- Turns the work of a surface-grinder fixture by hand. Datum: front bearing's front face; z backwards.
- Bearings: 30 mm bore, z = 0 to 13 and 37 to 50.
- Index wheel: 30 mm bore, z = 13 to 34, no play; key 8 × 7 × 20 mm centred at z = 23.5.
- Lock nut: M30 × 1.5, z = 54 to 66, clamps the whole stack.
- Slide plate: 92 mm disc against z = -14, with 24 mm centring bore; four M6 screws on 44 mm at 15, 135, 195 and 315° (key at 90°), entering 6.3 mm.
- Dog nuts, 12 mm wide, centred at z = -10.75, slide round between spindle and plate. The plate's recess for them is 70 to 84 mm in diameter.
- Housing rib: 56 to 63 mm diameter, z = 0 to -3, to be sealed against coolant.
- Feed shaft: 16 mm, right through.
- Crank: 26 mm bore, z = 67.5 to 77; set screw at 72.25.
- Loads: 100 N at z = -97; 10 N m.
- 1,000 a year.

Stiffness and true running matter here. At the relief behind the shoulder, 100 N × 100 mm on a 29.4 mm section with a 16 mm bore gives only about 4 MPa.

The spindle is turned from 42CrMo4, milled, induction-hardened along the journal and ground. One 30.003 mm journal serves both bearings and the wheel, so a single grinding pass keeps them in line. A 3 mm relief at the shoulder and an undercut before the thread let the grinding wheel run out. The keyway is closed and stops 0.5 mm inside both ends of the wheel's seat.

The flange is 92 mm across, like the plate. Inside its rim the front face is recessed 3 mm, which makes half of a T-groove for the dog nuts; the plate makes the other half. A groove in the flange's rear face surrounds the housing's rib with 0.3 mm at the sides, as a labyrinth. A 1 mm flat on the tail takes the crank's screw.

The model, in build123d:

```python
"""Spindle."""

from math import cos, radians, sin
from build123d import *

EDGE = 0.5  # usual chamfer
SEAT_PLAY = 0.02
SLIDE_PLAY = 0.04
PUSH_GRIP = 0.003
PITCH = {3: 0.5, 4: 0.7, 5: 0.8, 6: 1, 8: 1.25, 30: 1.5}
CORE = {3: 2.5, 4: 3.3, 5: 4.2, 6: 5, 8: 6.8}
RIB_ID, RIB_OD, RIB_H, RIB_GAP = 56, 63, 3, 0.3  # labyrinth: the rib runs in a greased groove of the spindle's flange
BEARING_ID = 30
BEARING_W = 13
JOURNAL_D = BEARING_ID + PUSH_GRIP
DRUM_D, FLANGE_GAP, RIM_T, GROOVE_W = 92, 0.5, 7, 6.5
RIM_Z = -FLANGE_GAP - RIM_T
FLANGE_Z = RIM_Z - GROOVE_W
TRACK_ID, TRACK_OD, TRACK_DEPTH = 70, 84, 3  # room for the dog nuts
SPIGOT_D, SPIGOT_L, ABUTMENT_D, SPINDLE_BORE = 24, 3, 38, 16
RELIEF_W, RELIEF_DEPTH, UNDERCUT_D = 3, 0.3, 27.6
FLANGE_M = 6
FLANGE_TAP = 8
FLANGE_CIRCLE, FLANGE_ANGLES = 44, (30, 150, 210, 330)
HUB_L = 21
SHIELD_T = 4
SPACER_T = 3  # ground to the depth from the shoulder under the rear bearing's outer ring to the index wheel, measured on each fixture, which gives the bearings their preload
HUB_Z = BEARING_W
SPACER_Z = HUB_Z + HUB_L
REAR_BEARING_Z = SPACER_Z + SPACER_T
SHIELD_Z = REAR_BEARING_Z + BEARING_W
NUT_Z = SHIELD_Z + SHIELD_T
NUT_T = 12
UNDERCUT_Z, THREAD_END = NUT_Z - 2.5, NUT_Z + NUT_T + 1
TAIL_D, TAIL_END, FLAT_DEPTH, FLAT_W = 26, 77, 1, 7
KEY_W = 8
KEY_H = 7
KEY_L = 20
KEY_SINK = 4
KEY_Z = HUB_Z + HUB_L / 2
CRANK_SET = 15
CRANK_Z = 67.5
KEY_PLANE = Plane((0, BEARING_ID / 2 - KEY_SINK, KEY_Z), x_dir=(0, 0, 1), z_dir=(0, 1, 0))


def polar(r, angle):
    return r * cos(radians(angle)), r * sin(radians(angle))


def flange_holes(turn=0):
    return [polar(FLANGE_CIRCLE / 2, a + turn) for a in FLANGE_ANGLES]


def turned(points):
    """Half section of a turned piece from (diameter, z) or (diameter, z, chamfer) corners."""
    with BuildSketch(Plane.XZ) as section:
        Polygon(*[(d / 2, z) for d, z, *_ in points], align=None)
        for d, z, *edge in points:
            if edge:
                chamfer(section.vertices().sort_by_distance((d / 2, z))[0], edge[0])
    return section.sketch


def drilled(d, depth, mouth=0):
    """A blind hole down -z with the drill's point and a chamfered mouth."""
    top = [(d + 2 * mouth, 0), (d, -mouth)] if mouth else [(d, 0)]
    return revolve(turned([(0, 0), *top, (d, -depth), (0, -depth - 0.18 * d)]), Axis.Z)


def tapped(m, depth, mouth=0):
    """A blind thread down -z, over its deeper core hole."""
    return drilled(CORE[m], depth + 2 * PITCH[m]) + revolve(turned([(0, 0), *([(m + 2 * mouth, 0), (m, -mouth)] if mouth else [(m, 0)]), (m, -depth), (0, -depth)]), Axis.Z)


nose, relief = FLANGE_Z - SPIGOT_L, BEARING_ID - 2 * RELIEF_DEPTH
section = turned([(SPINDLE_BORE, nose), (SPIGOT_D - SEAT_PLAY, nose, EDGE), (SPIGOT_D - SEAT_PLAY, FLANGE_Z), (TRACK_ID, FLANGE_Z), (TRACK_ID, RIM_Z + TRACK_DEPTH),
                  (TRACK_OD, RIM_Z + TRACK_DEPTH), (TRACK_OD, RIM_Z), (DRUM_D, RIM_Z, EDGE), (DRUM_D, -FLANGE_GAP, EDGE), (ABUTMENT_D, -FLANGE_GAP),
                  (ABUTMENT_D, 0), (relief, 0), (relief, RELIEF_W), (JOURNAL_D, RELIEF_W), (JOURNAL_D, UNDERCUT_Z), (UNDERCUT_D, UNDERCUT_Z),
                  (UNDERCUT_D, UNDERCUT_Z + RELIEF_W), (BEARING_ID, UNDERCUT_Z + RELIEF_W), (BEARING_ID, THREAD_END, 1),
                  (TAIL_D - SLIDE_PLAY, THREAD_END), (TAIL_D - SLIDE_PLAY, TAIL_END, EDGE), (SPINDLE_BORE, TAIL_END)])
flange_thread = tapped(FLANGE_M, FLANGE_TAP)
with BuildPart() as spindle:
    revolve(section.faces(), Axis.Z)
    with BuildSketch():  # groove of the labyrinth
        Circle(RIB_OD / 2 + RIB_GAP)
        Circle(RIB_ID / 2 - RIB_GAP, mode=Mode.SUBTRACT)
    extrude(amount=-RIB_H - FLANGE_GAP, mode=Mode.SUBTRACT)
    with Locations(*[Pos(x, y, FLANGE_Z) * Rot(180, 0, 0) for x, y in flange_holes(-CRANK_SET)]):
        add(flange_thread, mode=Mode.SUBTRACT)
    with BuildSketch(KEY_PLANE):
        SlotOverall(KEY_L, KEY_W)
    extrude(amount=KEY_H, mode=Mode.SUBTRACT)
    with Locations((0, TAIL_D / 2, (CRANK_Z + TAIL_END) / 2)):  # flat for the crank's set screw
        Box(TAIL_D, 2 * FLAT_DEPTH, FLAT_W, mode=Mode.SUBTRACT)

result = spindle.part
```
